- Ties the two sides of a small aircraft's engine tower together and carries the rear of its engine.
- Ends: two facing sockets, bore 8.4 mm, 22 mm deep, floors 256.7 mm apart.
- From the middle, on each side: a short strut's sleeve at 28 mm, an engine clamp reamed to 8 mm at 46 mm, a bonded engine stop from 52 to 70 mm, and an 8 mm clip at 80 mm.
- A flywheel of 50 mm radius turns 59 mm above the rod's axis and can sink 2.5 mm.
- Landing: the engine presses down with up to 75 N at each clamp, and the tower squeezes the rod with at most 120 N.
- Outdoors, with fuel and oil about. Twelve a year.

The clamps and sockets ask for a plain 8 mm round, and a 4 mm radius leaves the sinking flywheel 2.5 mm of air. What remains to choose is the alloy, the wall and the length.

I take drawn 7075-T6 tube with a 1 mm wall. Ignoring the help of the short struts, 75 N acts 92 mm inside the tower's side: 6.9 N m on a section modulus of 34.4 mm³ is 200 MPa. The squeeze adds 120 / 22 = 5 MPa. The alloy yields at about 500 MPa, and the rod weighs only 16 g.

It is sawn to 256 mm, which leaves 0.7 mm between the socket floors, so the sockets can seat without forcing the tower apart. There are no holes: everything on it is clamped or bonded, so nothing weakens the tube. Black anodising protects it.

CAD program (build123d, mm):

```python
"""Cross rod, along z from one end at z = 0; the middle, from which the brief measures, is at z = 128."""

from math import ceil, cos, floor, radians, sin, sqrt, tan
from build123d import *

TRACK, WHEELBASE = 600, 645
TYRE_D = 164
AXLE_Z = TYRE_D / 2
HUB_W = 20
STUB_L, STUB_COLLAR = 128, 2
COLLAR_L = 6
NOSE_HALF = 59
TUBE_D, TUBE_WALL, THIN_TUBE_D = 8, 1, 6
SLEEVE_D = 14
SOCKET_BORE = 8.4
END_BORE, END_CHAMFER = 6.1, 0.3  # a tube's end, reamed for a bonded plug
BASE_X, BASE_TOE = 222, 15
BRACE_Y, DIAGONAL_Y, NOSE_CROSS_Y = 152, 495, 508
TIE_X, TIE_ANGLE = 5, 47
TRAY_RODS = ((320, 150), (425, 125))  # station, half length
LEAN, SPLAY, FOOT_X = 16, 23, 205
CROSS_U, BRACE_U, STRUT_U, STAY_U, DIAGONAL_U = 157, 186, 334, 349, 431
SHORT_X, POST_V, STAY_ANGLE = 28, 111, 47
APEX_FLOOR = 14
OUTER_S = 309
INNER_S = 402
STRUT_S = 446
BAR_Y, BAR_Z, BAR_HALF, OUTER_X, INNER_X = 174, 529, 264, 246, 151
PIN_L = 18
HOOP_R = 287
HOOP_U = 200
CUT = Mode.SUBTRACT
X = Vector(1, 0, 0)
Z = Vector(0, 0, 1)


def sind(angle):
    return sin(radians(angle))


def cosd(angle):
    return cos(radians(angle))


def polar(radius, angle):
    return radius * cosd(angle), radius * sind(angle)


def spot(frame, *point):
    return (frame * Pos(*point)).position


def flip(point, side):
    return Vector(side * point.X, point.Y, point.Z)


TOWER = Pos(0, 0, AXLE_Z) * Rot(-LEAN, 0, 0)
AHEAD = Vector(0, cosd(LEAN), -sind(LEAN))


def on_axle(x):
    return Vector(x, 0, AXLE_Z)


def on_base(y):
    return Vector(BASE_X - y * tan(radians(BASE_TOE)), y, AXLE_Z)


def upright_x(u):
    return FOOT_X - u * tan(radians(SPLAY))


def on_upright(u):
    return spot(TOWER, upright_x(u), 0, u)


BASE_WAY = (on_base(1) - on_base(0)).normalized()
UPRIGHT_WAY = (on_upright(1) - on_upright(0)).normalized()
DIAGONAL_WAY = (on_upright(DIAGONAL_U) - on_base(DIAGONAL_Y)).normalized()
TIE_WAY = Vector(*polar(1, TIE_ANGLE))


def on_diagonal(s):
    return on_base(DIAGONAL_Y) + DIAGONAL_WAY * s


APEX_U = FOOT_X / tan(radians(SPLAY))
TIE_Y = (BASE_X - TIE_X) / (1 / tan(radians(TIE_ANGLE)) + tan(radians(BASE_TOE)))
SILL_Y = POST_V / cosd(LEAN)
POST_HEAD = on_diagonal((POST_V - DIAGONAL_Y * cosd(LEAN)) / DIAGONAL_WAY.dot(AHEAD))
POST_X = POST_HEAD.X
STAY_TILT = STAY_ANGLE - SPLAY
_along = upright_x(STAY_U) * sind(STAY_TILT) + (STAY_U - HOOP_U) * cosd(STAY_TILT)
STAY_REACH = sqrt(_along**2 + HOOP_R**2 - upright_x(STAY_U) ** 2 - (STAY_U - HOOP_U) ** 2) - _along
STAY_TOP = (upright_x(STAY_U) + STAY_REACH * sind(STAY_TILT), STAY_U + STAY_REACH * cosd(STAY_TILT))
STAY_FLOOR = 7
WHEEL_STOP = HUB_W  # from a wheel's middle to the tube and the collar that keep it
STUB_END = TRACK / 2 + WHEEL_STOP + COLLAR_L + 1
STUB_OUT = STUB_END - TRACK / 2 + WHEEL_STOP
STUB_IN = STUB_L - STUB_OUT - STUB_COLLAR


def socket_floor(angle):
    return ceil((SLEEVE_D / 2 + SOCKET_BORE / 2 * cosd(angle)) / sind(angle) - 1e-6)


MEMBERS = {
    "Base rod": ((on_base(0), X, 75), (on_base(WHEELBASE), X, 75)),
    "Upright": ((on_upright(0), X, 67), (on_upright(APEX_U), None, APEX_FLOOR)),
    "Long diagonal": ((on_base(DIAGONAL_Y), BASE_WAY, 52), (on_upright(DIAGONAL_U), UPRIGHT_WAY, 58)),
    "Base diagonal": ((on_axle(TIE_X), X, TIE_ANGLE), (on_base(TIE_Y), BASE_WAY, 58)),
    "Brace": ((on_base(BRACE_Y), BASE_WAY, 67), (on_upright(BRACE_U), UPRIGHT_WAY, 43)),
    "Short upright": ((on_axle(SHORT_X), X, 90), (spot(TOWER, SHORT_X, 0, CROSS_U), X, 90)),
    "Post": ((Vector(POST_X, SILL_Y, AXLE_Z), X, 90), (POST_HEAD, DIAGONAL_WAY, 58)),
    "Strut": ((on_diagonal(STRUT_S), DIAGONAL_WAY, 55), (on_upright(STRUT_U), UPRIGHT_WAY, 67)),
    "Outer arm": ((on_diagonal(OUTER_S), DIAGONAL_WAY, 47), (Vector(OUTER_X, BAR_Y, BAR_Z), X, 52)),
    "Inner arm": ((on_diagonal(INNER_S), DIAGONAL_WAY, 47), (Vector(INNER_X, BAR_Y, BAR_Z), X, 55)),
    "Stay": ((on_upright(STAY_U), UPRIGHT_WAY, STAY_ANGLE), (spot(TOWER, STAY_TOP[0], 0, STAY_TOP[1]), None, STAY_FLOOR)),
}
CROSS_MEMBERS = {
    name: ((flip(at, -1), flip(way, -1), angle), (at, way, angle))
    for name, at, way, angle in (
        ("Cross rod", on_upright(CROSS_U), UPRIGHT_WAY, 90 - SPLAY),
        ("Sill", on_axle(TIE_X) + TIE_WAY * (SILL_Y / sind(TIE_ANGLE)), TIE_WAY, TIE_ANGLE),
        ("Nose cross rod", on_base(NOSE_CROSS_Y), BASE_WAY, 90 - BASE_TOE),
    )
}


def floors(ends):
    return [angle if way is None else socket_floor(angle) for _, way, angle in ends]


TUBES = {name: (TUBE_D, floor((ends[1][0] - ends[0][0]).length - sum(floors(ends)) - 0.2)) for name, ends in {**MEMBERS, **CROSS_MEMBERS}.items()}
TUBES.update({
    "Rear axle": (TUBE_D, TRACK - 2 * (WHEEL_STOP + STUB_COLLAR)),
    "Top bar": (TUBE_D, 2 * BAR_HALF),
    "Nose spacer": (TUBE_D, NOSE_HALF - WHEEL_STOP),
    "Rear tray rod": (THIN_TUBE_D, 2 * TRAY_RODS[0][1]),
    "Front tray rod": (THIN_TUBE_D, 2 * TRAY_RODS[1][1]),
})
REAMED = {"Rear axle": STUB_IN + 2, "Top bar": PIN_L + 2}  # how deep at both ends


def section(*points, plane=Plane.XZ):
    with BuildSketch(plane) as sketch:
        Polygon(*points, align=None)
    return sketch.sketch


name = "Cross rod"
bore = None

d, length = TUBES[name]
with BuildPart() as part:
    with BuildSketch():
        Circle(d / 2)
        Circle(bore / 2 if bore else d / 2 - TUBE_WALL, mode=CUT)
    extrude(amount=length)
    for end in (Plane.XY, Plane((0, 0, length), z_dir=-Z)) if name in REAMED else ():
        r = END_BORE / 2
        revolve(end * section((0, 0), (r + END_CHAMFER, 0), (r, END_CHAMFER), (r, REAMED[name]), (0, REAMED[name])), Axis.Z, mode=CUT)

result = part.part
```
